- Passes drive from a small rover's axle to a bought wheel rim.
- Datum: the outer face of the axle's 13 mm collar, z outward.
- The axle is 9.97 mm in diameter up to z 9.5, then an M8 stud.
- A 3 mm pin, 16 mm long, is pressed across the axle at z 5.
- The rim has a hexagon socket 17.3 mm across flats and 8 mm deep. Its floor lies at z 10, and an M8 nut clamps it from outside.
- Peak torque 6 N m, either way round. A kerb drop puts 324 N on the wheel.
- Wet, gritty floors.
- 400 a year.

The rim fixes a 17 mm hexagon, so I start from 17 mm hexagon bar in 6061-T6. It is sawn to length, then turned and cross-drilled, and the flats need no milling.

The hub is 10 mm long, which fills the space from the collar to the socket's floor. The wheel nut then clamps rim, hub and collar in one stack. The 10 mm bore slides over the axle, with 0.5 mm lead-ins at both ends. The hexagon's corners are chamfered at both ends, so it enters the socket easily and can go on either way round.

The pin passes through a 3.1 mm hole in two opposite flats. At 16 mm long it ends 0.5 mm below each flat and stays clear of the socket. About 3 mm of it bears in each wall. At 6 N m that is 460 N on 9 mm², or 51 MPa, without counting the nut's friction.

The part in CadQuery (millimetres):

```python
"""Wheel hub."""

import math
import cadquery as cq

bearing_bore = 10
hub_af = 17
hub_length = 10
lead_in = 0.5
hub_pin_hole = 3.1

profile = (
    cq.Workplane("XZ")
    .polyline([
        (bearing_bore / 2 + lead_in, 0),
        (hub_af / 2, 0),
        (hub_af / 2 + 1.5, 1),
        (hub_af / 2 + 1.5, hub_length - 1),
        (hub_af / 2, hub_length),
        (bearing_bore / 2 + lead_in, hub_length),
        (bearing_bore / 2, hub_length - lead_in),
        (bearing_bore / 2, lead_in),
    ])
    .close()
    .revolve(360, (0, 0, 0), (0, 1, 0))
)

pin_hole = (
    cq.Workplane("XZ", origin=(0, 0, hub_length / 2))
    .circle(hub_pin_hole / 2)
    .extrude(hub_af, both=True)
)

hub = (
    cq.Workplane("XY")
    .polygon(6, hub_af / math.cos(math.pi / 6))
    .extrude(hub_length)
    .intersect(profile)
    .cut(pin_hole)
)

result = hub
```
